This skin closes the front and left of a microplate stacker's frame and turns the right front corner as far as y 69.5, where a separate panel takes over (x from the centreline, y from the skin's front face, z from the bench). It lies on side plates at x ±78.5, fixed on both sides at y 40 and 61, z 128, and on the left it lies under lock blocks fixed at y 79 and 95, z 139, and y 205 and 250, z 129. In front, the spine sticks out from x -6 to 27 and z 109 to 115, with the carrier passing above it out to x ±67.4; behind, a bulkhead wider than the skin starts at y 264 above z 120, a cover starts at z 118, cables need the space behind y 288 below z 71, and the tail must turn in by 30° from y 312 to 330. Magazine feet pass over at z 158. It is wiped with 70% ethanol; 500 a year.

The frame carries the loads, so this only has to cover and wipe clean. I make it from 1.5 mm 5052-H32 sheet, laser-cut, bent and powder-coated. This alloy takes inside radii of one thickness, which keeps the skin close to the frame. It needs two square bends at the front and one of 30° at the tail.

The sheet runs from z 10, covering the base plate's edge, to z 155.5, which leaves 2.5 mm under the magazine feet. The front is cut away above z 116 over 137 mm for the carrier, with a notch down to z 108 that clears the spine by 1 mm. Both are open at the top, so the housing can slide up over the frame from below with the spine already in place.

On the left, the upper edge drops to z 118 from y 261 back, 3 mm ahead of the wide bulkhead. Below z 71 the flank ends at y 288 and leaves the cables free. A 1.5 mm slit runs down the left flank at y 69.5, from the upper edge to z 112.

CAD program (OpenSCAD, mm):

```openscad
// Housing.

$fn = 96;
eps = 0.1;

FOOT_H = 10;
HOUSING_X = 80;
HOUSING_Y = 288;
HOUSING_Z = 155.5;
SHEET = 1.5;
SOFFIT_Z = 71;
WING_Y = 312;
TAIL_Y = 330;
WING_ANGLE = 30;
SLIT_YS = [69.5, 71];
COVER_X = 87;
COVER_Z = 118;
GATE_X = 68.5;  // the opening that the carrier leaves by
PLATE_T = 6;
REAR_Y = 264;
SPINE_Z = 109;
DECK_Z = SPINE_Z + PLATE_T;
MAGAZINE_YS = [87, 204];
SIDES = [1, -1];
CLEARANCE = 3.4;  // for M3
TOP = HOUSING_Z + eps;

module block(xs, ys, zs) {
    translate([xs[0], ys[0], zs[0]])
        cube([xs[1] - xs[0], ys[1] - ys[0], zs[1] - zs[0]]);
}

// A clearance hole through the sheet of one side.
module side_hole(s, y, z) {
    translate([s * (HOUSING_X - SHEET / 2), y, z])
        rotate([0, 90, 0])
            cylinder(d = CLEARANCE, h = SHEET + 2 * eps, center = true);
}

// The middle of the housing's sheet, where it turns in behind the overhang.
function wing_x(y) = HOUSING_X - SHEET / 2 - (y - WING_Y) * tan(WING_ANGLE);

// The area within the sheet, less the inside radius of its bends.
module core() {
    x = wing_x(WING_Y);
    far = TAIL_Y + 20;
    offset(delta = -1.5 * SHEET)
        polygon([
            [-x, SHEET / 2], [x, SHEET / 2], [x, WING_Y],
            [wing_x(far), far], [-wing_x(far), far], [-x, WING_Y]
        ]);
}

// The bent sheet, with inside radii of one thickness.
module section() {
    difference() {
        offset(r = 2 * SHEET) core();
        offset(r = SHEET) core();
        // square end of the wing
        translate([-wing_x(TAIL_Y), TAIL_Y])
            rotate(-WING_ANGLE)
                translate([-20, 0])
                    square(200);
        // the right side ends at the seam
        translate([0, SLIT_YS[0]])
            square([COVER_X, 340]);
    }
}

// left and front in one
module housing_sheet() {
    across = [-COVER_X, COVER_X];
    difference() {
        translate([0, 0, FOOT_H])
            linear_extrude(HOUSING_Z - FOOT_H)
                section();
        block(across, [HOUSING_Y, 340], [0, SOFFIT_Z]);
        block(across, [REAR_Y - 3, 340], [COVER_Z, TOP]);
        block([-COVER_X, 0], SLIT_YS, [112, TOP]);
        block([-GATE_X, GATE_X], [-eps, SHEET + eps], [DECK_Z + 1, TOP]);
        block([-7, 28], [-eps, SHEET + eps], [SPINE_Z - 1, TOP]);

        // housing
        for (s = SIDES, y = [40, 61])
            side_hole(s, y, 128);
        // front blocks
        for (k = SIDES)
            side_hole(-1, MAGAZINE_YS[0] + k * 8, 139);
        // rear blocks
        for (y = [205, 250])
            side_hole(-1, y, 129);
    }
}

housing_sheet();
```
